A pressure pot of flushing solvent hangs between two resin tanks in a robot, and this shelf carries it; 60 a year. The datum is the pot's axis at the height of the rails' tops. Two frame rails run across at either side, with inner faces 221.5 mm from the axis and M4 threads at 236.5, each 45 mm to both sides of the centreline. The pot is 110 mm in diameter and hangs by a flange with two M6 screws, 68 mm from the axis toward the rails, which must go in from above with no access below. Full, it weighs about 7 kg. The tanks' rims leave 71 mm on each side of the centreline. Spilt solvent may reach the shelf, and the robot jolts over thresholds.

The pot needs a hole nearly as wide as the space allows, and the shelf is weakest beside it. With 132 mm of width and a 112 mm hole, only 10 mm of sheet is left on each side. The pot's 69 N enters at its two screws, 153.5 mm from the rails. As flat 2 mm strips, the sheet beside the hole would see about 400 MPa, and would yield.

So both long edges are bent down to make flanges 27 mm high overall. They alone lower the stress to about 11 MPa, which leaves room for jolts. The flanges stop at 218 mm from the axis, so they drop between the rails. Flat tongues run on to 249 mm and lie on the rails, with four 5.5 mm screw holes.

The shelf is 2 mm DC01, laser cut, bent and powder coated. Two M6 clinch nuts are pressed in from below, because nobody can hold a nut there.

The model, in CadQuery:

```python
"""Pot shelf. Lies on the cabinet rails between the tanks; the flush pot hangs in it."""

import cadquery as cq

WALL_X = -188
TOWER_X = 315
CABINET_X = (WALL_X + TOWER_X) / 2
POST = 30
POST_X = (WALL_X + POST / 2, TOWER_X - POST / 2)
TANK_HALF = 218
TANK_LIP = 249
POT_D = 110
POT_EARS = [(-68, 0), (68, 0)]
SHELF_HALF, SHELF_T, SHELF_SCREWS = 66, 2, (-45, 45)
SHELF_DROP = 25
CLEAR = {3: 3.4, 4: 4.5, 5: 5.5, 6: 6.6, 8: 9, 10: 11}
CLINCH = {4: (5.4, 7.9, 2), 6: (8.7, 11, 4)}  # hole, body, height


def shelf_screws():
    return [(x - CABINET_X, y) for x in POST_X for y in SHELF_SCREWS]


def rounded_block(half_width, height, radius):
    """A block as long as the folded sheet, standing on its lower edge, with rounded long top edges."""
    return (
        cq.Workplane("XY", origin=(0, 0, -SHELF_DROP))
        .box(2 * TANK_HALF, 2 * half_width, height, centered=(True, True, False))
        .edges("|X and >Z")
        .fillet(radius)
    )


# folded sheet, with an inside bend radius equal to its thickness
channel = rounded_block(SHELF_HALF, SHELF_DROP + SHELF_T, 2 * SHELF_T).cut(
    rounded_block(SHELF_HALF - SHELF_T, SHELF_DROP, SHELF_T)
)

# top plate, reaching out over the tank lips
plate = (
    cq.Workplane("XY")
    .rect(2 * TANK_LIP, 2 * (SHELF_HALF - 8))
    .extrude(SHELF_T)
    .edges("|Z")
    .fillet(6)
)

result = (
    channel.union(plate)
    .faces(">Z")
    .workplane(origin=(0, 0, 0))
    .pushPoints([(0, 0)])
    .hole(POT_D + 2)
    .pushPoints(POT_EARS)
    .hole(CLINCH[6][0])
    .pushPoints(shelf_screws())
    .hole(CLEAR[5])
)
```
